This is the last moving housing of a robot's wrist. It tilts in a fork and carries the tool's spindle. Datum: where tilt axis and tool axis cross; z runs toward the tool.

- Fork: a 64 mm slot, in which the housing tilts by 120° either way from straight ahead. Behind the tilt axis its web comes within 44 mm.
- Two trunnions on the tilt axis, with faces 30 mm either side: 24 mm pilot, four M5 screws on a 31 mm circle, two 5 mm pins on the same circle, one round and one cut to a diamond beyond the face. On the side that doesn't drive, the spindle's bevel pinion, 23.6 mm across, goes in through the pilot bore.
- Spindle: a bevel wheel 47.1 mm across, a 52 x 20.6 mm bearing from z 43 with a circlip, then a 52 x 7 mm seal. The tool flange begins at z 76.
- A sheet stay with two M4 screws, at z 48 and 59, on a face 32 mm behind the tool axis.
- A drilled zero mark at z 70, on the flat away from the driving trunnion. The marks of fork and tool flange face it when both axes stand at zero.

One trunnion drives with up to 75 N·m; the tool carries 10 kg. Oil inside, with a plug M14. Quantity: 1,500 a year.

Bore, bearing and seal are round about the tool axis, so the housing is turned from bar, and flats are milled for trunnions and stay. The flats are 60 mm apart, 2 mm clear of the fork on each side.

The bore is 48 mm where the bevel wheel turns. This leaves the M5 threads only about 8.6 mm of wall, and 4 mm remain beside the bearing, which is why it is steel. If the two pins alone carried the drive, each would take 75 / 0.031 = 2.4 kN, or 123 MPa in shear in the round one. The diamond one has only 9.3 mm² left at the joint and would see 260 MPa, which its hardened steel bears.

The closed rear end is rounded by 24 mm. A square corner would reach 50 mm from the tilt axis and strike the fork's web at 44 mm. The floor there is 13 mm thick and takes the oil plug. The front ends at z 74, 2 mm short of the tool flange.

The model, in CadQuery:

```python
"""Tilt housing."""

import cadquery as cq

HAND = 85
SLIP = 0.05
LEAD_IN = 0.5
BALL = {"3205": (25, 52, 20.6)}
TILT_HALF = 30
TRUNNION_PILOT = 24
TRUNNION_PCD = 31
SPINDLE_BEARING = 43
SPINDLE_CLIP = SPINDLE_BEARING + BALL["3205"][2]
CIRCLIPS = {52: (55, 2)}  # DIN 472: groove, thickness
GROOVE_WIDE = {2: 2.15}  # DIN 472, H13, by the circlip's thickness
STAY_FACE = 32
STAY_TOP = -43
STAY_SCREWS = [(0, -37), (0, -26)]
MARK = (3, 0.5)
ZERO_MARK = (0, -TILT_HALF, 70)


def clip_groove(d, face):
    """The groove (diameter, from, to) of a circlip that lies on a bearing's face; it begins under the bearing's rounded corner."""
    across, thick = CIRCLIPS[d]
    flank_level = face + thick + SLIP
    return across, flank_level - GROOVE_WIDE[thick], flank_level


TILT_HOUSING = [(0, -33), (38, -33), (38, 18), (33, 34), (33, 73), (32, 74), (26.5, 74), (26, 73.5), (26, SPINDLE_BEARING), (24, SPINDLE_BEARING), (24, -20), (0, -20)]
SPINDLE_GROOVE = clip_groove(52, SPINDLE_CLIP)

section = (
    cq.Sketch()
    .polygon(TILT_HOUSING + TILT_HOUSING[:1])
    .vertices(cq.selectors.NearestToPointSelector((38, -33, 0)))
    .fillet(24)
    .reset()
    .vertices(cq.selectors.NearestToPointSelector((38, 18, 0)))
    .fillet(10)
    .reset()
)
housing = cq.Workplane("XZ").placeSketch(section).revolve(360, (0, 0, 0), (0, 1, 0))

# Circlip groove and the bore in the floor
across, groove_from, groove_to = SPINDLE_GROOVE
housing = housing.cut(
    cq.Workplane("XY", origin=(0, 0, groove_from)).circle(across / 2).extrude(groove_to - groove_from)
)
housing = housing.cut(
    cq.Workplane("XY", origin=(0, 0, TILT_HOUSING[0][1])).circle(14 / 2).extrude(-TILT_HOUSING[0][1])
)

# Flat sides with the trunnion seats, each with a lead-in chamfer at its mouth
housing = housing.intersect(cq.Workplane("XY").box(80, 2 * TILT_HALF, 200))
housing = housing.cut(cq.Workplane("XZ").circle(TRUNNION_PILOT / 2).extrude(TILT_HALF, both=True))
housing = housing.faces("<Y or >Y").edges("%CIRCLE").chamfer(LEAD_IN)

# Trunnion screws and dowels
housing = housing.cut(
    cq.Workplane("XZ")
    .polarArray(TRUNNION_PCD / 2, 45, 360, 4)
    .circle(5 / 2)
    .extrude(TILT_HALF, both=True)
)
dowels = (
    cq.Workplane("XZ", origin=(0, 6 - TILT_HALF, 0))
    .pushPoints([(-TRUNNION_PCD / 2, 0), (TRUNNION_PCD / 2, 0)])
    .circle(5 / 2)
    .extrude(6)
)
housing = housing.cut(dowels).cut(dowels.mirror("XZ"))

# Stay's face and screws
housing = housing.cut(
    cq.Workplane("XY", origin=(-40, -40, HAND + STAY_TOP - 1))
    .box(40 - STAY_FACE, 80, 1 - STAY_TOP, centered=False)
)
housing = housing.cut(
    cq.Workplane("YZ", origin=(-STAY_FACE, 0, 0))
    .pushPoints([(y, HAND + z) for y, z in STAY_SCREWS])
    .circle(4 / 2)
    .extrude(STAY_FACE)
)

# Zero mark: a drilled hole that ends in the drill's point
d, depth = MARK
housing = housing.cut(
    cq.Workplane("XY", origin=ZERO_MARK)
    .polyline([(0, -1), (d / 2, -1), (d / 2, depth), (0, depth + 0.3 * d)])
    .close()
    .revolve(360, (0, 0, 0), (0, 1, 0))
)

result = housing
```
